Two plates hold a wheel motor and the far end of its shaft. Three of your pieces keep them apart and, at two of the three places, in line, so that the shaft's bearings agree.

Measure from the motor plate's inner face. The bearing plate's inner face is at 58.95 mm. The motor plate is 4.76 thick and the bearing plate 9.53. Both have 10.0 mm reamed holes at the two aligning places and 10.2 at the third. M5 screws come in from outside at both ends.

To tighten the drive belts, an M5 screw square to the piece pulls it sideways with about 375 N, 44.7 mm from the datum. A belt passes 13.5 mm from the nearest piece's axis. The piece sits inside a closed hull. Make one pattern for all three places: 12 a year.

Length and alignment matter here, so this is a lathe part with shoulders and spigots. It is turned from 15.875 mm 6061 bar, whose skin stays as the outside; that leaves 5.6 mm to the belt.

The shoulders are 58.95 mm apart. The spigots are 9.97 mm in diameter, 0.03 mm under the reamed holes. At 4 and 9 mm long they end short of the plates' outer faces, so the screws clamp the plates onto the shoulders and not onto the spigots.

Each end is tapped M5, 15 mm deep. The cross hole for the pulling screw is tapped right through at 44.7 mm and lies between the two end threads. With the ends taken as simply supported, 375 N bends the post with 4,040 N mm, about 22 MPa at the drilled section.

CAD program (build123d, mm):

```python
"""Motor post."""

from build123d import *

PLATE = 4.76
SLIP = 0.03
MOTOR_FACE = -78
POST_D = 15.875
POST_THREAD = 15
SPIGOT_D, SPIGOT_L = 10, (4, 9)  # the two upper posts locate the motor plate and the bearing plate on each other
DRAW_Y = 28.5
STEADY_T = 9.53
POST_L, POST_DRAW_Z = -MOTOR_FACE - 2 * PLATE - STEADY_T, -MOTOR_FACE - PLATE - DRAW_Y
CUT = Mode.SUBTRACT
SIDE = Plane.XZ
ORIGIN = [(0, 0)]


def boss(d, z0, z1, at=ORIGIN, plane=Plane.XY, mode=Mode.ADD):
    with Locations(*[plane.location * Pos(u, v, (z0 + z1) / 2) for u, v in at]):
        Cylinder(d / 2, abs(z1 - z0), mode=mode)


def holes(d, z0, z1, at=ORIGIN, plane=Plane.XY):
    boss(d, z0, z1, at, plane, CUT)


def outline(points, r=0, inset=0):
    with BuildSketch() as sketch:
        Polygon(*points, align=None)
        if inset:
            offset(amount=-inset, kind=Kind.INTERSECTION)
        if r:
            fillet(sketch.vertices(), r)
    return sketch.sketch


def spin(profile, r=0, mode=Mode.ADD):
    """Revolves a profile of (diameter, z) about z."""
    revolve(Plane.XZ.location * outline([(d / 2, z) for d, z in profile], r), Axis.Z, mode=mode)


spigot, low, high = SPIGOT_D - SLIP, -SPIGOT_L[0], POST_L + SPIGOT_L[1]
with BuildPart() as p:
    spin([(0, low), (spigot - 1, low), (spigot, low + 0.5), (spigot, 0), (POST_D - 1, 0), (POST_D, 0.5),
          (POST_D, POST_L - 0.5), (POST_D - 1, POST_L), (spigot, POST_L), (spigot, high - 0.5), (spigot - 1, high), (0, high)])
    holes(5, low, low + POST_THREAD)
    holes(5, high - POST_THREAD, high)
    holes(5, -POST_D, POST_D, [(0, POST_DRAW_Z)], SIDE)

result = p.part
```
